Each pole of a 2,000 A changeover switch, rated for 8 kV impulse, sits in two half housings that meet in the plane of its rotor's axis; poles stand at 126 mm pitch, a pole is 150 mm deep, and 3,600 halves are needed a year. From the axis at the pole's middle, a half carries 68 mm journals at both sides, holds terminals 15 x 100 mm by necks 87 mm wide and 5.4 mm high at ±90.5 mm, and guides arc chutes 90 mm wide, from ±53 to ±87 mm in height and 7.5 to 70 mm deep, whose gas leaves up and down. M6 tie rods pass at ±53 mm across and ±47 mm in height, and rubber buffers, 11.5 mm wide, 40 mm long and 10 mm thick, start 44.5 mm out and 23 mm above and below the axis and stop the rotor's 2 J in 3 mm; its lug lands on only 21 mm of their length, from 30 to 51 mm deep.

Arcs, warm copper and 8 kV ask for a thermoset insulator. I compression mould the half in BMC, with 5 mm walls and 0.5 degree draft; 3,600 a year pay for the mould. At 123.6 mm wide it leaves 2.4 mm between poles.

Parting on the axis puts half of each journal bore and terminal opening at the open edge, so neither needs a slide. The openings are 91 mm wide and catch the terminals' shoulders by 4.5 mm a side, so no screws are needed there.

Ribs seat the terminals and guide the chutes. Behind the chutes, nine slots of 3 x 24 mm at each end let the gas out; two slides form them.

Lips and spigots 3 mm high stand on one side, and their recesses lie on the other. Two equal halves therefore fit face to face, and the laps screen the joint and the tie rods from the arc.

Ledges against the tie bosses back the buffers. The peak is about 2 × 2 / 0.003 = 1,300 N, or 5.5 MPa on the 11.5 x 21 mm where the lug lands.

The model, in build123d:

```python
"""Pole shell. A ledge beside each tie boss can seat a buffer."""

from math import radians, tan
from build123d import *

BOTH = (-1, 1)
CUT = Mode.SUBTRACT
DRAFT = 0.5
CLEAR = {3: 3.4, 4: 4.5, 5: 5.5, 6: 6.6, 8: 9, 10: 11, 12: 13.5}
DECK = 150
POLE_PITCH = 126
POLE_HEIGHT = 186
POLE_WALL = 5
POLE_GAP = 2.4
TIE_AT = (53, 47)
TIE_BOSS = 18
ROTOR_JOURNAL = 68
STOP_LUG_X = 44.5
STOP_LUG_FACE = 23
BUFFER = (11.5, 40, 10)
SPLITTER = 1.5
SPLITTER_FIRST = 10.5
SPLITTER_WIDTH = 86
ARC_VENT, ARC_VENTS, ARC_VENT_PITCH = (3, 24), 9, 9
CHEEK, CHEEK_FOOT = 2, 53
SHELL_LAP, SHELL_LAP_Y, TIE_SPIGOT = (2.4, 3), (58, 85), 14  # width and height of the lip, and where it runs
TERMINAL = 15
BAR_WIDTH = 100


def span(size, middle=0):
    return middle - size / 2, middle + size / 2


def rounds(diameter, z, places=((0, 0),), mode=Mode.ADD, plane=Plane.XY):
    """Cylinders square to a plane, between two heights."""
    with Locations(*[plane.location * Pos(x, y, sum(z) / 2) for x, y in places]):
        Cylinder(diameter / 2, abs(z[1] - z[0]), mode=mode)


def holes(diameter, z, places=((0, 0),), plane=Plane.XY):
    rounds(diameter, z, places, CUT, plane)


def pad(size, z, places=((0, 0),), radius=0, taper=0, mode=Mode.ADD, plane=Plane.XY):
    """Rectangular pads or pockets, drawn at the first height and tapering toward the second."""
    with BuildSketch(plane.offset(z[0])) as outline:
        with Locations(*places):
            RectangleRounded(*size, radius) if radius else Rectangle(*size)
    extrude(outline.sketch, z[1] - z[0], taper=taper, mode=mode)


def bosses(diameter, z, places, draft=DRAFT, mode=Mode.ADD, plane=Plane.XY):
    """Moulded bosses or cored holes, of that diameter at the first height and wider at the second."""
    length = abs(z[1] - z[0])
    ends = diameter / 2, diameter / 2 + length * tan(radians(draft))
    with Locations(*[plane.location * Pos(x, y, sum(z) / 2) for x, y in places]):
        Cone(*(ends if z[1] > z[0] else ends[::-1]), length, mode=mode)


TIES = [(x * TIE_AT[0], y * TIE_AT[1]) for x in BOTH for y in BOTH]
ARC_VENT_AT = [((k - (ARC_VENTS - 1) / 2) * ARC_VENT_PITCH, SPLITTER_FIRST + SPLITTER + ARC_VENT[1] / 2) for k in range(ARC_VENTS)]
POLE_INSIDE, SHELL_FLOOR = POLE_HEIGHT / 2 - POLE_WALL, DECK / 2 - POLE_WALL


def pole_envelope(height=DECK / 2, mode=Mode.ADD):
    pad((POLE_PITCH - POLE_GAP, POLE_HEIGHT), (0, height), radius=3, taper=DRAFT, mode=mode)


def pole_hollow():
    pad((POLE_PITCH - POLE_GAP - 2 * POLE_WALL, 2 * POLE_INSIDE), (0, SHELL_FLOOR), radius=2, taper=DRAFT, mode=CUT)


def arc_vents(side, mode=CUT):
    """They lie behind the splitter plates, so that the gas draws the arc in between these and leaves cooled."""
    pad(ARC_VENT, (side * (POLE_INSIDE - 1), side * (POLE_HEIGHT / 2 + 1)), ARC_VENT_AT, 1, -1, mode, Plane.XZ)


def pole_shell():
    """Half a pole housing. Its parting, on z = 0, clamps the terminals and carries the rotor's journals."""
    cheek, walls = SPLITTER_WIDTH / 2 + CHEEK, span(POLE_HEIGHT - POLE_WALL)
    pole_envelope()
    pole_hollow()
    bosses(TIE_BOSS, (0, SHELL_FLOOR), TIES)
    pole_envelope(mode=Mode.INTERSECT)
    ribs = [(x * (cheek + 2.7), y * (TIE_AT[1] + POLE_INSIDE + 2) / 2) for x in BOTH for y in BOTH]
    pad((4, POLE_INSIDE + 2 - TIE_AT[1]), (TERMINAL / 2, SHELL_FLOOR), ribs, taper=-DRAFT)  # they seat the terminal and guide the arc chute
    pad((2 * cheek + 4, 4), (SHELL_FLOOR, SHELL_FLOOR - 12), [(0, y * (CHEEK_FOOT - 2)) for y in BOTH], taper=DRAFT)
    (lip, high), side, laps = SHELL_LAP, (POLE_PITCH - POLE_GAP) / 2 - POLE_WALL, span(sum(SHELL_LAP_Y))
    pad((lip, SHELL_LAP_Y[1] - SHELL_LAP_Y[0]), (0, -high), [(side + lip / 2, y) for y in laps], taper=DRAFT)  # beside the arcs, a lip laps into the other half
    pad((2 * lip + 0.3, SHELL_LAP_Y[1] - SHELL_LAP_Y[0] + 0.4), (0, high + 0.2), [(-side, y) for y in laps], taper=DRAFT, mode=CUT)
    bosses(TIE_SPIGOT, (-high, 0), TIES[2:])  # and spigots screen the tie rods from the blades
    bosses(TIE_SPIGOT + 0.3, (high + 0.2, 0), TIES[:2], mode=CUT)
    holes(ROTOR_JOURNAL + 0.4, span(POLE_PITCH), plane=Plane.YZ)
    pad((BAR_WIDTH - 9, POLE_WALL + 2), (0, TERMINAL / 2), [(0, y) for y in walls], taper=DRAFT, mode=CUT)
    for side in BOTH:
        arc_vents(side)


(width, length, thick), ledge = BUFFER, 6
seats = [(x * (STOP_LUG_X + width / 2 + 1), y * (STOP_LUG_FACE + thick + ledge / 2)) for x in BOTH for y in BOTH]
with BuildPart() as shell:
    pole_shell()
    pad((width + 2, ledge), (SHELL_FLOOR - length, SHELL_FLOOR), seats, taper=-DRAFT)
    for end in (-SHELL_LAP[1], DECK / 2):
        bosses(CLEAR[6], (SHELL_LAP[1] + 0.2, end), TIES, mode=CUT)

result = shell.part
```
